Job: take the drive from a servo motor's shaft to a large wheel in the base of a robot. A fitter pulls the motor out in the field, and this gear has to come out with it.

All distances are from the motor's flange face. The shaft is Ø35 from a Ø41 collar at 6 mm to its end at 79 mm. It has a key 10 mm wide, 3 mm proud, from 10 to 75 mm, and an M10 thread in its end. The wheel has 113 hardened teeth of module 2.5, 20°, each thinned by 0.1 mm, lying from 58 to 80 mm at a centre distance of 180 mm. The opening in the casting is Ø106 for the first 18 mm, then Ø150 as far as 98 mm.

Peak torque is 50 N m both ways, at up to 3710 rpm, in grease. One goes in each robot, 400 robots a year.

A centre distance of 180 mm with 113 teeth leaves 31 for the pinion. Its tip circle is 2.5 x 33 = 82.5 mm, so it passes the Ø106 opening and leaves with the motor.

The teeth run from 56 to 80 mm, 24 wide, and cover the wheel's whole face with 2 mm over toward the motor. The tooth force is 50 / 0.0388 = 1.3 kN, or about 65 MPa at the root. That is easy for case-hardened 16MnCr5. The blank is turned, broached and hobbed, and the bore ground after hardening. Each tooth is 0.1 mm thin because the flanks aren't ground.

A Ø56 shank reaches back to the shaft's collar. It uses the key's full length and leaves 7 mm of wall over the keyway. The pinion ends 1 mm beyond the shaft, so a washer and screw in the shaft's end clamp it against the collar.

The model, in FreeCAD:

```python
"""J1 pinion."""

import math

import FreeCAD as App
import Part
from FreeCAD import Vector


def polar(radius, angle):
    return radius * math.cos(math.radians(angle)), radius * math.sin(math.radians(angle))


KEY_WIDTH, KEY_PROUD = 10, 3  # DIN 6885 section
PEDESTAL_TOP = 100
MOTOR_SHAFT = 35
MOTOR_COLLAR = 6
MODULE, PINION, WIDTH, START = 2.5, 31, 22, 150
BACKLASH = 0.1
J1_MOTOR_FACE = 330
PINION_SHANK = 56


def revolved(profile):
    """Revolves corners (diameter, height) about the z axis."""
    points = [Vector(d / 2, 0, z) for d, z in profile]
    face = Part.Face(Part.makePolygon(points + points[:1]))
    return face.revolve(Vector(0, 0, 0), Vector(0, 0, 1), 360)


def tooth_half_angle(module, teeth, radius, thinning):
    """Half the angle that an involute tooth of 20 degrees spans at a radius, in degrees."""
    pressure, pitch = math.radians(20), module * teeth / 2
    roll = math.acos(min(pitch * math.cos(pressure) / radius, 1))
    return math.degrees((math.pi / 2 - thinning / module) / teeth + math.tan(pressure) - pressure - math.tan(roll) + roll)


def spur_outline(module, teeth, z, thinning=BACKLASH, addendum=1):
    pitch = module * teeth / 2
    root, tip = pitch - 1.25 * module, pitch + addendum * module
    foot = max(pitch * math.cos(math.radians(20)), root)
    radii = (foot, (foot + tip) / 2, tip)

    def at(radius, flank, tooth):
        angle = 360 * tooth / teeth + flank * tooth_half_angle(module, teeth, radius, thinning)
        return Vector(*polar(radius, angle), z)

    edges = []
    for k in range(teeth):
        if foot > root:
            edges.append(Part.makeLine(at(root, -1, k), at(foot, -1, k)))
        edges.append(Part.Arc(*[at(r, -1, k) for r in radii]).toShape())
        edges.append(Part.makeLine(at(tip, -1, k), at(tip, 1, k)))
        edges.append(Part.Arc(*[at(r, 1, k) for r in radii[::-1]]).toShape())
        if foot > root:
            edges.append(Part.makeLine(at(foot, 1, k), at(root, 1, k)))
        edges.append(Part.makeLine(at(root, 1, k), at(root, -1, k + 1)))
    return Part.Face(Part.Wire(edges))


def keyway(shaft, start, end):
    reach = shaft / 2 + KEY_PROUD + 0.2
    return Part.makeBox(reach, KEY_WIDTH, end - start, Vector(0, -KEY_WIDTH / 2, start))


# Where the teeth lie, from the motor's flange
end = J1_MOTOR_FACE - (PEDESTAL_TOP + START)
start = end - WIDTH - 2

gear = spur_outline(MODULE, PINION, start).extrude(Vector(0, 0, end - start))
shank = revolved([
    (0, MOTOR_COLLAR),
    (PINION_SHANK - 2, MOTOR_COLLAR),
    (PINION_SHANK, MOTOR_COLLAR + 1),
    (PINION_SHANK, start),
    (0, start),
])

# A bore with a lead-in at both ends
bore = revolved([
    (0, MOTOR_COLLAR),
    (MOTOR_SHAFT + 1, MOTOR_COLLAR),
    (MOTOR_SHAFT, MOTOR_COLLAR + 0.5),
    (MOTOR_SHAFT, end - 0.5),
    (MOTOR_SHAFT + 1, end),
    (0, end),
])

result = gear.fuse(shank).removeSplitter()
result = result.cut(bore).cut(keyway(MOTOR_SHAFT, -20, end + 20))
Part.show(result)
```
